A robot's forearm hangs from a 90 mm column, which has eight M5 threads on an 80 mm circle and a 4 mm dowel, and holds a tool shaft 275 mm from the column's axis. On that shaft a 48 mm nut body enters the arm from above and a 64 mm nut flange from below, on one line. Between column and shaft stand two motors at x = 110 and 215 mm and a countershaft at x = 163, with pulleys up to 61 mm across that are lowered into the arm; their belts run inside. Leads come down the column, free to twist, and rise again at x = 65 in a 20 mm sleeve. A plastic cover is held on top by four M4 screws and the lower nut's housing underneath by five, a 3 mm hatch lies flush in the floor under the column, and a plate closes each end. The worst load is the shaft striking its end stop with 5.3 kN. Sensors are clamped along the sides with M4 nuts. The hall is dry, and 400 arms are made a year.

Two motors and a countershaft have to drop in from above while the arm stays stiff, which suits a box profile with a cut roof. I extrude it in 6063-T6, 125 × 60 mm with 7 mm top and bottom walls and T-slots in the sides, saw it to 376 mm and mill both faces.

Both nut seats are bored in one set-up, because a shaft in two nuts binds if they aren't in line. The windows for the motors and the countershaft run into each other. The middle one is 68 × 64 mm and passes the 61 mm pulley. Beside the first motor's window, 58 mm wide, the roof keeps 51 mm net of screw holes. A strike gives 5,300 N × 183 mm / 53 mm = 18.3 kN there, over 357 mm², so 51 MPa, and about 93 in the pierced floor under the column, both below the alloy's yield of 170 MPa. The column's screws seat inside the roof and are reached through holes in the floor.

The model, in CadQuery:

```python
"""Arm 2 beam."""

import math
import cadquery as cq

LINK = 275  # from the column's axis to the shaft
PITCH = {3: 0.5, 4: 0.7, 5: 0.8, 6: 1}
CLEAR = {3: 3.4, 4: 4.5, 5: 5.5, 8: 9}
LEAD_IN = 0.5
EDGE = 0.3  # chamfer on the milled edges that a hand or the harness meets
SEAT = 1  # depth of the pilot that centres the column on the beam
DOWEL_FREE = 4.1
LARGE_PLATE = dict(size=(60, 91), corner=8, slots=(36, 78), m=5)
SMALL_PLATE = dict(size=(44, 68), corner=4, slots=(24, 54), m=4)
HTD_5M = dict(name="HTD 5M", pitch=5, land=0.57, back=1.1, groove=3.05, depth=2.16, tip=0.45)  # ISO 13050, H5M
GT_3M = dict(name="3GT", pitch=3, land=0.38, back=0.88, groove=1.8, depth=1.14, tip=0.25)  # ISO 13050, G3M
J3_BELT = dict(form=HTD_5M, width=9, teeth=50, driven=30, driver=22, z=42.5)  # pulls 55 N at the joint's peak, and bears 162
J4_BELT = dict(form=HTD_5M, width=20, teeth=84, driven=54, driver=22, z=21)  # pulls 216 N at the joint's peak, and bears 360
J4_MOTOR_BELT = dict(form=GT_3M, width=15, teeth=80, driven=60, driver=26, z=45)  # pulls 140 N at the joint's peak, and bears 300
EARTH_PAD = dict(d=10, deep=0.3)  # spot face at the earth thread, masked from the powder coat
BEAM_W, BEAM_H, BEAM_WALL = 125, 60, 7
BEAM_BAND, BEAM_TOP, BEAM_CROWN, BEAM_CORNER = 25, 119, 0.5, 2.5  # flat band on each side; width at the corners
SLOT_MOUTH, SLOT_LIP, SLOT_W, SLOT_DEPTH = 6, 2, 9.5, 5.5  # T-slot for M4 nuts
SLOT_R = 0.5  # the die rounds the slot's lips and corners
BEAM_SIDE, SLOT_BACK, GUSSET = 5, 3, 7.5  # walls inside
PORTS, PORT_SLIT, PORT_THREAD = (109, 48), 1.7, 10  # screw channels for the end plates
ARM_2_X = (-55, 321)
RING_SCREWS, RING_START = 8, 22.5  # M5 into the column
COLUMN = dict(d=90, neck=9, bore=70, spigot=71, spigot_h=2, skirt=14.5, collar=20, hole=40, pcd=80, hatch=96, hand=58)
HATCH_T = 3
ACCESS = 10.5
CABLE_HOLE = 40
HATCH_START = 45  # the tips of the hatches' screws stand well to the side of the harness
J3_WINDOW, J4_WINDOW = (170, 237.5, 45), (80, 150, 58)  # under those motors and the tips of their screws
COUNTER_WINDOW, COUNTER_WINDOW_R, WINDOW_R = (68, 64), 24, 6
ARM_2_EARTH = (208, 40)
RISER_X = (165, 65)
RISER_HOLE = 21
GRIP = dict(sleeve=20, bores=(16.5, 13.5), sleeve_h=12, reach=29, width=22, h=26, z=18, eye=6, eyes=11, screw=24.5, screws=11)
GATE_W = 8
GATE_POCKET = dict(w=5, inset=2, deep=0.8)  # in the roof under the cover's rim; it takes the stub of the cover's moulding gate, which stands up to 0.5 proud
COVER = dict(rear=50, w=102, nose=41, waist=10, blend=15, h=122, deck=102, slope=(177, 195), crease=6, edge=3.5,
             rim=3, rim_h=6, ear=6.5, ear_y=47, ear_blend=2, inset=3.5, scallop=7)
NUT = dict(d=48, flange=64, flange_h=6, pcd=56, screws=6, pilot=20)
NOSE = dict(r=36, flat=29, h=19, edge=8, lobe=44, lobe_w=36, boss=44, boss_h=27, boss_edge=1, mouth=37, flange=42, flange_h=5, front=35,
            tail=75, corner=6, screw_r=37, scallop=10, mark=3, mark_deep=0.8)
COUNTER = dict(d=10.01, collar=14, flange=(36, 88), flange_h=6, corner=5, boss=34, h=40, lip=6, lip_d=22.5,
               slots=(16, 76), spread=14, groove=(27.2, 1.3))  # J4 countershaft and its housing


def pitch_radius(form, teeth):
    return teeth * form["pitch"] / (2 * math.pi)


def centres(belt):
    """Distance between a belt's pulleys."""
    r1, r2 = pitch_radius(belt["form"], belt["driven"]), pitch_radius(belt["form"], belt["driver"])
    length = belt["teeth"] * belt["form"]["pitch"]
    c = length / 2
    for _ in range(20):
        a = math.asin((r1 - r2) / c)
        c = (length - r1 * (math.pi + 2 * a) - r2 * (math.pi - 2 * a)) / (2 * math.cos(a))
    return round(c, 2)


def ring(d, n, start=0, x=0):
    """n points on a circle."""
    turns = [math.radians(start + 360 * k / n) for k in range(n)]
    return [(x + d / 2 * math.cos(a), d / 2 * math.sin(a)) for a in turns]


def corners(size, x=0, y=0):
    return [(x + i * size[0] / 2, y + j * size[1] / 2) for i, j in ((-1, -1), (1, -1), (1, 1), (-1, 1))]


def pair(x, y):
    return [(x, -y), (x, y)]


J3_MOTOR_X = LINK - centres(J3_BELT)
COUNTER_X = LINK - centres(J4_BELT)
J4_MOTOR_X = COUNTER_X - centres(J4_MOTOR_BELT)
GRIP_SCREWS = pair(-GRIP["screw"], GRIP["screws"] / 2)


def hatch_screws(joint):
    return ring(joint["pcd"], 4, HATCH_START)


def saddle_screw(joint):
    """For the saddle that holds the leads' sleeve off the floor; under the dowel's hole, through which the driver reaches it."""
    return ring(joint["pcd"], 1)


def grip_screws(x):
    """The threads for a grip whose foot points to -y."""
    return [(x - v, u) for u, v in GRIP_SCREWS]


COVER_REAR_SCREWS = pair(COVER["rear"] + COVER["inset"], COVER["w"] / 2 - COVER["inset"])
COVER_SCREWS = COVER_REAR_SCREWS + pair(LINK, COVER["ear_y"])
COVER_GATE = (COVER["slope"][1], -COVER["w"] / 2 - COVER["rim"])
NOSE_SCREWS = [ring(2 * NOSE["screw_r"], 8)[k] for k in (2, 3, 5, 6)]
NOSE_TAIL_SCREW = [((-NOSE["lobe"] - NOSE["tail"]) / 2, 0)]
NUT_SCREWS = ring(NUT["pcd"], NUT["screws"], 30)


def holes(points, d, z0, z1):
    return cq.Workplane("XY", origin=(0, 0, min(z0, z1))).pushPoints(points).circle(d / 2).extrude(abs(z1 - z0))


def tap_drill(m):
    return round(m - PITCH[m], 1)


def turned(points, x=0, z=0):
    """A round piece from its half section (r, z)."""
    return cq.Workplane("XZ", origin=(x, 0, z)).polyline(points).close().revolve(360, (0, 0), (0, 1))


def broken_edge(x, d, z):
    """Chamfers the mouth of a hole in the face at z."""
    return turned([(0, -EDGE), (d / 2, -EDGE), (d / 2 + EDGE, 0), (d / 2, EDGE), (0, EDGE)], x, z)


def earth_pads(points, z):
    return holes(points, EARTH_PAD["d"], z - EARTH_PAD["deep"], z)


def window(x, size, radius, z0, z1):
    return cq.Workplane("XY", origin=(x, 0, z0)).rect(*size).extrude(z1 - z0).edges("|Z").fillet(radius)


def across(x):
    return cq.Workplane("YZ", origin=(x, 0, BEAM_H / 2))


def beam_outline(x, length):
    """The outside of the extrusion, about its middle."""
    w, h, band, top = BEAM_W / 2, BEAM_H / 2, BEAM_BAND / 2, BEAM_TOP / 2
    crown, middle = (w + top) / 2 + BEAM_CROWN, (band + h) / 2
    return (
        across(x)
        .moveTo(w, -band)
        .lineTo(w, band)
        .threePointArc((crown, middle), (top, h))
        .lineTo(-top, h)
        .threePointArc((-crown, middle), (-w, band))
        .lineTo(-w, -band)
        .threePointArc((-crown, -middle), (-top, -h))
        .lineTo(top, -h)
        .threePointArc((crown, -middle), (w, -band))
        .close()
        .extrude(length)
        .edges("|X")
        .edges(">Z or <Z")
        .fillet(BEAM_CORNER)
    )


def beam_section(x, length):
    """The extrusion, once it is faced: a T-slot in each side, a screw channel in each corner."""
    w, h = BEAM_W / 2 - BEAM_SIDE, BEAM_H / 2 - BEAM_WALL
    back = BEAM_W / 2 - SLOT_DEPTH - SLOT_BACK
    quarter = [(back, SLOT_W / 2 + 2), (w, SLOT_W / 2 + 2 + w - back), (w, h - GUSSET), (w - GUSSET, h)]
    half = [(y, -z) for y, z in quarter[::-1]] + quarter
    room = across(x).polyline(half + [(-y, -z) for y, z in half]).close().extrude(length).edges("|X").fillet(2)
    mouths = across(x).rarray(BEAM_W, 1, 2, 1).rect(3 * SLOT_LIP, SLOT_MOUTH).extrude(length)
    slots = (
        across(x)
        .rarray(BEAM_W - SLOT_DEPTH - SLOT_LIP, 1, 2, 1)
        .rect(SLOT_DEPTH - SLOT_LIP, SLOT_W)
        .extrude(length)
        .edges("|X")
        .fillet(SLOT_R)
    )
    profile = (
        beam_outline(x, length)
        .cut(room)
        .cut(mouths)
        .cut(slots)
        .edges("|X")
        .filter(lambda e: abs(abs(e.Center().z - BEAM_H / 2) - SLOT_MOUTH / 2) < 0.01)
        .fillet(SLOT_R)
    )
    for (y, z), inward in zip(corners(PORTS), (45, 135, 225, 315)):
        channel = (
            across(x)
            .transformed(offset=(y, z, 0), rotate=(0, 0, inward))
            .circle(tap_drill(4) / 2)
            .extrude(length)
            .moveTo(3, 0)
            .rect(6, PORT_SLIT)
            .extrude(length)
        )
        profile = profile.cut(channel)
    return profile


UNDER, OVER = (0, BEAM_WALL), (BEAM_H - BEAM_WALL, BEAM_H)  # heights of the lower and the upper wall


def pilot_bore(x, d, z0, z1):
    """An H7 bore that is entered from z0."""
    c = math.copysign(LEAD_IN, z1 - z0)
    return turned([(0, z0), (d / 2 + LEAD_IN, z0), (d / 2, z0 + c), (d / 2, z1), (0, z1)], x)


def beam(ends, joint, riser_x, gate):
    """A length of the extrusion, with the seat of the joint that it hangs on, the hatch under that, the harness's way up,
    and the pocket under its cover's gate."""
    screws = ring(joint["pcd"], RING_SCREWS, RING_START)
    arm = beam_section(ends[0], ends[1] - ends[0])
    for x in ends:
        arm = arm.cut(across(x).pushPoints(corners(PORTS)).circle(4 / 2).extrude(PORT_THREAD, both=True))
    gate_pocket = (
        cq.Workplane("XY", origin=(gate[0], gate[1] + GATE_POCKET["inset"], BEAM_H))
        .slot2D(GATE_W + GATE_POCKET["w"], GATE_POCKET["w"])
        .extrude(-GATE_POCKET["deep"])
    )
    return (
        arm
        .cut(holes([(0, 0)], joint["d"], BEAM_H - SEAT, BEAM_H))
        .cut(holes([(0, 0)], CABLE_HOLE, *OVER))
        .cut(holes(screws, CLEAR[5], *OVER))
        .cut(holes(ring(joint["pcd"], 1), DOWEL_FREE, *OVER))
        .cut(holes([(riser_x, 0)], RISER_HOLE, *OVER))
        .cut(holes(grip_screws(riser_x), 3, *OVER))
        .cut(holes([(0, 0)], joint["hatch"], 0, HATCH_T))
        .cut(holes([(0, 0)], joint["hand"], *UNDER))
        .cut(holes(screws, ACCESS, *UNDER))
        .cut(holes(hatch_screws(joint) + saddle_screw(joint), 3, *UNDER))
        .cut(broken_edge(0, CABLE_HOLE, BEAM_H - SEAT))
        .cut(broken_edge(riser_x, RISER_HOLE, BEAM_H))
        .cut(broken_edge(0, joint["hatch"], 0))
        .cut(broken_edge(0, joint["hand"], HATCH_T))
        .cut(gate_pocket)
    )


def span(x0, x1, width):
    """Middle and size of a window."""
    return (x0 + x1) / 2, (x1 - x0, width)


ARM_2_M5 = corners(LARGE_PLATE["slots"], J4_MOTOR_X)
ARM_2_M4 = [*COVER_SCREWS, *corners(SMALL_PLATE["slots"], J3_MOTOR_X), *corners(COUNTER["slots"], COUNTER_X),
            *[(LINK + x, y) for x, y in NUT_SCREWS], ARM_2_EARTH]
ARM_2_UNDER_M4 = [(LINK + x, y) for x, y in NOSE_SCREWS + NOSE_TAIL_SCREW]


def make_arm_2_beam():
    return (
        beam(ARM_2_X, COLUMN, RISER_X[1], COVER_GATE)
        .cut(window(*span(*J3_WINDOW), WINDOW_R, *OVER))
        .cut(window(*span(*J4_WINDOW), WINDOW_R, *OVER))
        .cut(window(COUNTER_X, COUNTER_WINDOW, COUNTER_WINDOW_R, *OVER))
        .cut(holes(ARM_2_M5, 5, *OVER))
        .cut(holes(ARM_2_M4, 4, *OVER))
        .cut(earth_pads([ARM_2_EARTH], BEAM_H))
        .cut(pilot_bore(LINK, NUT["d"], *OVER[::-1]))
        .cut(pilot_bore(LINK, NUT["flange"], *UNDER))
        .cut(holes(ARM_2_UNDER_M4, 4, *UNDER))
    )


result = make_arm_2_beam()
```
